- Left wall of a welded, nitrogen-filled cabinet; 300 a year.
- Datum: outer face x = 0, inwards positive; rear face y = 0; ground z = 0.
- Back wall: ends in a flange facing this wall at x = 25, from y = 0 to 20, z = 105 to 1809.
- Front rails: end flanges at x = 30, from y = 630 to 650.
- Door gaskets: 12 mm wide magnetic strips that press on the plane y = 650, from x = 13.25 to 25.25. They need flat, magnetic metal.
- Roof: rests on this wall's upper edge at z = 1809.
- Floor tray: its side flange is welded to this wall's inner face, from z = 144 to 174.
- Two shelf uprights are welded inside, centred at y = 85 and 535. Their weight goes to the floor.
- Loads: 250 N push at the top; 19 Pa of gas.
- Nothing may stand out beyond x = 0.

The wall has to join the back, carry the front rails and give the gaskets a seat, all without a leak. One folded sheet does this with no seam between those faces. I use 1 mm DC01, laser cut and bent: it welds easily, and the magnets hold to it.

The panel is 650 mm deep and 1704 mm high. At the rear it returns 25 mm and then turns in by 20 mm, which gives a full-depth lap on the back's flange for spot welds. At the front it returns 30 mm. With the outside bend radius of 1.8 mm taken off each edge, the flat runs from 1.8 to 28.2 mm, so the gasket has about 3 mm to spare on its inner side. A second 20 mm lip laps the rails. Gas can pass between spot welds, so both laps also get a bead of sealant.

The returns and lips also stiffen both long edges of the thin sheet. The section is constant over the whole height, so each bend is one straight stroke.

CAD program (CadQuery, mm):

```python
"""Left side. Here inwards is negative x, against the brief's datum; y and z are the same."""

import cadquery as cq

T = 1
BEND_R = 0.8
DEPTH = 650
HEIGHT = 1831
CLEARANCE = 105
TOP_H = 22
SHELL_TOP = HEIGHT - TOP_H
REAR_RETURN, FRONT_RETURN, LIP = 25, 30, 20

outline = [(-REAR_RETURN, LIP), (-REAR_RETURN, 0), (0, 0), (0, DEPTH), (-FRONT_RETURN, DEPTH), (-FRONT_RETURN, DEPTH - LIP)]
inside = [
    (-REAR_RETURN + T, LIP),
    (-REAR_RETURN + T, T),
    (-T, T),
    (-T, DEPTH - T),
    (-FRONT_RETURN + T, DEPTH - T),
    (-FRONT_RETURN + T, DEPTH - LIP),
]

panel = (
    cq.Workplane("XY", origin=(0, 0, CLEARANCE))
    .polyline(outline + inside[::-1])
    .close()
    .extrude(SHELL_TOP - CLEARANCE)
)

# Bends: inner radius, then outer radius
panel = (
    panel.edges("|Z")
    .filter(lambda e: abs(min(e.Center().y, DEPTH - e.Center().y) - T) < 0.01)
    .fillet(BEND_R * T)
)
panel = panel.edges("|Z and (<Y or >Y)").fillet((BEND_R + 1) * T)

result = panel
```
